A lift-off lid lies on the rim of a glass fish tank and has to be kept from sliding. This part does that, at eleven places round the edge. Heights are from the lid's top.
- The lid is 3 mm thick, so the rim is at -3 mm. Each part sits in a slot of 10.2 x 3.2 mm whose inner edge is 0.4 mm outside the glass when the lid is in the middle of its play.
- Sprung wheels under the lid push it back with 12 N, which three of these parts take against the glass.
- While the lid is being lowered, the wheels hold it up to 1.4 mm off its place. It must find its way over the rim by itself.
- Taken off, the lid stands upside down on these parts. The tallest fitting on its top is 16.1 mm high.
- Damp air; eleven a year.

Eleven flat pieces that fill a 3.2 mm slot suggest 3 mm plywood, cut by laser. The shank is 10 mm wide and reaches 20 mm below the lid's top, with a 5 mm point to find the slot. The front three share only 12 N, close under the lid, so strength isn't the question.

Getting over the rim is. The inner face stays flat down to 6 mm, which leaves 3 mm of it bearing on the glass. Below that it falls away at 10 degrees. Over the remaining 14 mm that gives 2.5 mm of lead-in, more than the 1.4 mm the wheels can push. The laser can't cut this bevel, so it is routed in one pass afterwards.

Above the lid stands a ring of 20 mm with a 9.5 mm hole. It is cut off flat at the lid, where it is 14.3 mm wide, so 2 mm of shoulder rests on each side of the slot. Its top is at 17 mm, which clears the tallest fitting by 0.9 mm.

The model, in CadQuery:

```python
"""Peg. Its upper face, which is bevelled, looks towards the glass."""

import math

import cadquery as cq

PLY = 3  # as measured on the sheet
PEG_RING = 20
PEG_HOLE = 9.5
PEG_EYE = 7  # middle of the ring above the lid
PEG_W = 10
PEG_L = 20  # below the lid's top
PEG_POINT = 5
PEG_LAND = 6  # below the lid's top, where the inner face begins to fall away
PEG_BEVEL = 10  # leads the peg over the rim against the sprung wheels' push, and frees the pane when the lid is tilted

shoulder = math.sqrt((PEG_RING / 2) ** 2 - PEG_EYE**2)  # shoulders on the lid

peg = (
    cq.Workplane("XY")
    .moveTo(-shoulder, 0)
    .threePointArc((0, PEG_EYE + PEG_RING / 2), (shoulder, 0))
    .lineTo(PEG_W / 2, 0)
    .lineTo(PEG_W / 2, PEG_POINT - PEG_L)
    .lineTo(0, -PEG_L)
    .lineTo(-PEG_W / 2, PEG_POINT - PEG_L)
    .lineTo(-PEG_W / 2, 0)
    .close()
    .moveTo(0, PEG_EYE)
    .circle(PEG_HOLE / 2)
    .extrude(PLY)
)

bevel = (
    cq.Workplane("YZ")
    .moveTo(-PEG_LAND, PLY)
    .lineTo(-PEG_LAND - PEG_L, PLY)
    .lineTo(-PEG_LAND - PEG_L, PLY - PEG_L * math.tan(math.radians(PEG_BEVEL)))
    .close()
    .extrude(PEG_W, both=True)
)

result = peg.cut(bevel)
```
